Hot air round a vacuum oven's chamber must not reach the steel front plate. Two of these, one behind the other, seal off the space round the chamber's mouth. Positions are from the chamber's axis.
- The space is 24 deep, between the front plate's back and a stiffening ring of 355 x 330 on the chamber.
- The chamber, 305 x 280 with R24.5 corners, is pushed through from behind once these are in place.
- Four lugs 2 thick stand 10 out from its sides, 105 above and below the axis.
- Insulation begins 21.5 behind the front plate's back: 192 to 193 out at the sides, 178 below and 165 above. The lower insulation is 24 thick and reaches only 172 to each side, which leaves 20 to 21 open at each lower corner. A steel rail stands right in front of it, up to 196 below the axis.
- Tapped plates 5 thick stand on the front plate, under parts of the outer border.
- The chamber wall runs at up to 135 °C, and about 180 °C in a fault.
- 4,000 a year.

What matters here is closing gaps between parts that are not flat, at up to 180 °C. Soft needled glass wool felt without binder stands that heat and gives way over the 5 mm plates. Each piece is 15 thick, so that two are squeezed from 30 to 24. Two of 12 would just fill the 24 with nothing to squeeze them: where plate or ring is hollow, or the wool is thin, a gap would stay open.

The outside is 390 x 380, its middle 10 below the chamber's axis. That reaches 195 to each side, 2 to 3 mm past where the insulation begins, so the joint is pressed shut there. At the top it reaches 180 and laps the insulation by 15. At the bottom it reaches 200, which laps the insulation by 18, down to the steel rail, and presses the wool's edge 4 mm onto the rail's top. If it ended 180 down, an opening about 20 wide and 16 high would remain above the rail under each lower corner, through which hot air would reach the front plate. The border is 59 high below the opening and 39 above it, so the deeper one must go to the bottom.

The opening is 307 x 282, 1 mm clear all round, so the chamber slides through without dragging the wool along. Four notches, 10 deep and 8 high, let the 2 mm lugs pass with 3 to spare above and below.

A steel-rule die cuts outline, opening and notches in one stroke and costs little. The pieces are glued to the front plate and to each other, which holds them until the chamber is in.

The model, in FreeCAD, shows one piece at its free thickness:

```python
"""Collar. Glass wool round the chamber's mouth, which keeps the jacket's hot air off the front plate."""

import FreeCAD as App
import Part
from FreeCAD import Vector

ROOM_W = 300
ROOM_H = 275
ROOM_R = 22
WALL = 2.5
HALF_W = ROOM_W / 2 + WALL
LOCATOR_W = 10
LOCATOR_PITCH = 210
LOCATOR_NOTCH = 8
WOOL_T = 15  # free; two are squeezed to 24
WOOL_SQUEEZE = 2
COLLAR_SIZE, MOUTH_GAP = (390, 380), 1
COLLAR_DROP = 10  # brings the lower edge onto the steel rail


def rounded_rectangle(width, height, radius):
    x, y = width / 2, height / 2
    cx, cy = x - radius, y - radius
    up = Vector(0, 0, 1)
    return Part.Face(Part.Wire([
        Part.makeLine(Vector(x, -cy, 0), Vector(x, cy, 0)),
        Part.makeCircle(radius, Vector(cx, cy, 0), up, 0, 90),
        Part.makeLine(Vector(cx, y, 0), Vector(-cx, y, 0)),
        Part.makeCircle(radius, Vector(-cx, cy, 0), up, 90, 180),
        Part.makeLine(Vector(-x, cy, 0), Vector(-x, -cy, 0)),
        Part.makeCircle(radius, Vector(-cx, -cy, 0), up, 180, 270),
        Part.makeLine(Vector(-cx, -y, 0), Vector(cx, -y, 0)),
        Part.makeCircle(radius, Vector(cx, -cy, 0), up, 270, 360),
    ]))


def room_outline(grow):
    return rounded_rectangle(ROOM_W + 2 * grow, ROOM_H + 2 * grow, ROOM_R + grow)


def make_insulation(size):
    """One ply of soft glass wool, cut oversize and packed in. It is drawn free, into its neighbours."""
    return rounded_rectangle(*size, WOOL_SQUEEZE).extrude(Vector(0, 0, WOOL_T))


collar = make_insulation(COLLAR_SIZE)
collar.translate(Vector(0, -COLLAR_DROP, 0))
collar = collar.cut(room_outline(WALL + MOUTH_GAP).extrude(Vector(0, 0, WOOL_T)))
for x in (-(HALF_W + MOUTH_GAP), HALF_W + MOUTH_GAP):
    for y in (-LOCATOR_PITCH / 2, LOCATOR_PITCH / 2):
        corner = Vector(x - LOCATOR_W, y - LOCATOR_NOTCH / 2, 0)
        collar = collar.cut(Part.makeBox(2 * LOCATOR_W, LOCATOR_NOTCH, WOOL_T, corner))

result = collar.removeSplitter()
Part.show(result)
```
